Two half shafts meet in the middle of a robot's hull and must turn as one, so that the arms on both sides swing together. Design the piece that joins them.

Each shaft is 24.99 mm in diameter and ends 0.5 mm from the centre plane. Each has a parallel key, 8 × 7 × 45 mm, centred 25.5 mm from that plane, and the two keys are in line. A clutch in the drive slips at 130 N m, and one arm may take all of it. The motion is slow and reverses.

Along the shafts there is room for 51 mm to each side of the centre plane, where other hubs begin. The second shaft is pushed in when the hull is closed, and the piece must then be locked against sliding. It runs inside the sealed hull. Quantity: 200 a year.

A plain sleeve is enough: 42 mm outside, 98 mm long, turned from 7075-T6. Its length covers both keys, which end 48 mm from the centre, and leaves at least 2 mm to the hubs at each end.

The bore is 25.02 mm, so the second shaft slides in by hand. One keyway, 8 mm wide, runs right through. It is cut in a single pass and keeps both keys in line.

At 130 N m each key presses with 10.4 kN on 37 × 3 mm, or 94 MPa, which 7075 bears. The wall is 8.5 mm, and 5.2 mm over the keyway. Even as a tube bored out to the keyway's depth, it sees only about 13 MPa in torsion.

The wall also hides a 6 mm long set screw. There are two M6 holes, one over each shaft and opposite its key, so that each screw pushes the shaft against the keyed side and stops the sleeve from sliding.

CAD program (FreeCAD, mm):

```python
"""Coupling."""

from math import hypot
import FreeCAD as App
import Part
from FreeCAD import Vector

SHAFT_D = 25
SHAFT_KEYS = {"coupling": 25.5, "limiter": 74, "hub": 254}
KEYWAY = {5: (5, 3, 2.3), 6: (6, 3.5, 2.8), 8: (7, 4, 3.3)}  # key width: its height, depth in the shaft, depth in the hub
COUPLING_D, COUPLING_L = 42, 98


def corners_of(rows):
    """The points (radius, z) of a half section given as rows (diameter, z) or (diameter, z, chamfer)."""
    points = []
    for k, (d, z, *edge) in enumerate(rows):
        for other in (rows[k - 1], rows[(k + 1) % len(rows)]) if edge else ():
            share = edge[0] / hypot((other[0] - d) / 2, other[1] - z)
            points.append((d / 2 + (other[0] - d) / 2 * share, z + (other[1] - z) * share))
        if not edge:
            points.append((d / 2, z))
    return points


def half_section(rows):
    points = [Vector(r, 0, z) for r, z in corners_of(rows)]
    return Part.Face(Part.makePolygon(points + points[:1]))


def hub_keyway(bore, width, length):
    return Part.makeBox(bore / 2 + KEYWAY[width][2], width, length, Vector(0, -width / 2, 0))


SHAFT_FIT = SHAFT_D + 0.02  # an H7 bore on the ground shaft
COUPLING_SECTION = [(SHAFT_FIT, -COUPLING_L / 2, 0.5), (COUPLING_D, -COUPLING_L / 2, 0.8), (COUPLING_D, COUPLING_L / 2, 0.8), (SHAFT_FIT, COUPLING_L / 2, 0.5)]

coupling = half_section(COUPLING_SECTION).revolve(Vector(0, 0, 0), Vector(0, 0, 1), 360)
coupling = coupling.cut(hub_keyway(SHAFT_D, 8, COUPLING_L).translated(Vector(0, 0, -COUPLING_L / 2)))
for s in (1, -1):  # set screws, opposite the keys
    coupling = coupling.cut(Part.makeCylinder(3, COUPLING_D / 2 + 1, Vector(0, 0, s * SHAFT_KEYS["coupling"]), Vector(-1, 0, 0)))

result = coupling.removeSplitter()
Part.show(result)
```
